Please design the lid of the drone's body. It lies 52 mm above a 2.5 mm floor plate and ties the arms' clamps together. From its centre, nose toward -y:

- Clamps, 60 mm wide, on the diagonals: M4 at 160 and 212 mm out, 24 mm either side
- Mast pillars: M4 at (±23, -138)
- Avionics deck above: M3 at (±52, -77) and (±52, 47)
- Hood above: M3 at x ±94, y -88, -13 and 62. It seals round an opening 176 x 204 mm, centred on y -13

Below lies a 104 mm square power board. Its plugs must be reached by hand from above, with hood and deck off. So must screws at (±44, 0), (0, ±44) and (±24, 70).

Two rotors at one end lift 137 N each, 490 mm from the centre line. Deck and hood are screwed on from above, with no access to nuts.

The plate works as the upper skin of a box. Two rotors give 2 x 137 N x 490 mm, and over the 54.5 mm between the plates' middles that is 2.5 kN of compression.

This leaves room for a large hatch: 130 x 100 mm, centred 15 mm toward the nose. It fits between the deck's front and rear posts and inside the hood's seal. Beside it about 162 mm of width remains, less the hood's holes. At 1.5 mm thick that would be 242 mm² and 10 MPa. The metal would bear that easily, but so thin a skin may buckle. Over the 226 mm between the front and rear inner clamps it would do so at 2.5 MPa if its ends can tilt, and at 10 MPa even if they are held rigidly; I don't count on the light hood to keep it flat. So 1.5 mm would leave no margin at full thrust. The plate is therefore 2.5 mm thick, which costs 0.22 kg: the stress falls to 6 MPa, and buckling starts between 7 and 28 MPa. I take 6061-T6 sheet, laser-cut and anodised: at about 95 Brinell it lets pressed-in nuts and standoffs bite, for which 7075-T6, at about 150, is too hard.

Through the hatch a hand reaches the plugs, though the rear two lie partly under its edge. It also lays open three of the board's screws. The fourth, and the two at (±24, 70), lie outside it, so each gets an 8 mm hole for the driver.

Deck and hood holes are 4.2 mm, for standoffs and nuts pressed in from below. Lobes 68 mm wide reach out to 219 mm and cover the clamps.

The part in CadQuery (millimetres):

```python
"""Top plate."""

import math
import cadquery as cq

CLEAR = {3: 3.4, 4: 4.5, 5: 5.5, 6: 6.6}
CLINCH_HOLE = {3: 4.2, 4: 5.4}
ROOF_T = 2.5  # thinner, the skin beside the hatch would buckle at full thrust
BODY_HALF, LOBE_R, LOBE_W, PLATE_ROUND = 150, 219, 68, 8
HATCH, HATCH_Y = (130, 100), -15
DRIVER_WAY = 8
COVER_OUT = 148
COVER_NUTS = [(x, 10) for x in (-23, 23)]
MODULE_Y = 60
MODULE_SCREWS = [(x, MODULE_Y + 10) for x in (-24, 24)]
POWER_POSTS = [(44, 0), (-44, 0), (0, 44), (0, -44)]
DECK_POSTS = [(x, HATCH_Y + y) for x in (-52, 52) for y in (-62, 62)]
HOOD_Y = -13
HOOD_SCREWS = [(x, HOOD_Y + y) for x in (-94, 94) for y in (-75, 0, 75)]
ARM_ANGLES = (45, 135, 225, 315)
ARM_ROOT_R = 186
CLAMP_X = 26
CLAMP_SCREW_Y = 24


def turned(points, angle):
    c, s = math.cos(math.radians(angle)), math.sin(math.radians(angle))
    return [(x * c - y * s, x * s + y * c) for x, y in points]


def plate_outline():
    side = BODY_HALF - LOBE_W / math.sqrt(2)
    corner = [(BODY_HALF, side), *turned([(LOBE_R, -LOBE_W / 2), (LOBE_R, LOBE_W / 2)], 45), (side, BODY_HALF)]
    return [p for k in range(4) for p in turned(corner, 90 * k)]


CLAMP_SCREWS = [p for a in ARM_ANGLES for p in turned([(ARM_ROOT_R + x, y) for x in (-CLAMP_X, CLAMP_X) for y in (-CLAMP_SCREW_Y, CLAMP_SCREW_Y)], a)]
PILLARS = [(x, y - COVER_OUT) for x, y in COVER_NUTS]

hatch = (
    cq.Workplane("XY")
    .center(0, HATCH_Y)
    .rect(*HATCH)
    .extrude(ROOF_T)
    .edges("|Z")
    .fillet(20)
)

plate = (
    cq.Workplane("XY")
    .polyline(plate_outline())
    .close()
    .extrude(ROOF_T)
    .edges("|Z")
    .fillet(PLATE_ROUND)
    .cut(hatch)
    .faces(">Z")
    .workplane(origin=(0, 0, 0))
    .pushPoints(CLAMP_SCREWS + PILLARS)
    .hole(CLEAR[4])
    .pushPoints(DECK_POSTS + HOOD_SCREWS)
    .hole(CLINCH_HOLE[3])
    .pushPoints([POWER_POSTS[2], *MODULE_SCREWS])
    .hole(DRIVER_WAY)  # a driver's way to the screws that the hatch doesn't lay open
)

result = plate
```
